A robot's wheel turns on a fixed 22 mm steel axle, and this piece presses that axle up into its slot in an aluminium carrier 24 mm thick. The carrier's pocket is open below and 52 mm wide; from the axle's centre line, its roof lies 10.7 mm down and has M6 threads 15 mm to either side, while the axle's round underside reaches 11 mm down. The clamp force is 6 kN, so that the overhung wheel never rocks the axle, and the piece must drop out downward to free the wheel. It works close to damp floors, and 1,000 are needed a year.

This is a short beam: the axle bears on its middle and a screw pulls at each end, 30 mm apart. The moment is 6,000 × 30 / 4 = 45,000 N mm. A plate 24 mm wide and 7.9 mm thick has a section modulus of 252 mm³, so it sees 178 MPa, half the yield of S355. At 5 mm thick it would see 450 MPa and bend.

The plate stays flat. The axle reaches 0.3 mm below the pocket's roof, so the plate always bears on the axle before it can touch the carrier, and the screws' force goes where it is wanted.

It is laser cut, 48 × 24 mm with 4 mm corners. That leaves 2 mm at each end of the pocket, so it falls out freely. Two 6.6 mm holes pass the screws. Tumbling takes off the burr that would keep it from lying true, and zinc protects it.

The model, in FreeCAD:

```python
"""Axle clamp. The origin is the middle of its upper face, which bears on the axle 11 mm below the axle's centre line; x runs from screw to screw, z up."""

import FreeCAD as App
import Part
from FreeCAD import Vector

T_CLAMP = 7.94
CLEAR = {3: 3.4, 4: 4.5, 5: 5.5, 6: 6.6}  # clearance holes
CARRIER = (130, 24, 64)
CLAMP_SCREW_X = 15
CLAMP_L = 48
SIDES = (1, -1)  # the two ways along x


def rounded(size, radius, height):
    """A block with rounded upright edges, its upper face centred on the origin."""
    block = Part.makeBox(size[0], size[1], height, Vector(-size[0] / 2, -size[1] / 2, -height))
    upright = [e for e in block.Edges if e.BoundBox.ZLength > height / 2]
    return block.makeFillet(radius, upright)


def pierce(shape, places, d, reach=8):
    """Holes through whatever lies within reach of each place."""
    holes = [Part.makeCylinder(d / 2, 2 * reach, Vector(x, y, -reach)) for x, y in places]
    return shape.cut(holes)


CLAMP_HOLES = [(side * CLAMP_SCREW_X, 0) for side in SIDES]

clamp = rounded((CLAMP_L, CARRIER[1]), 4, T_CLAMP)
clamp = pierce(clamp, CLAMP_HOLES, CLEAR[6])

result = clamp
Part.show(result)
```
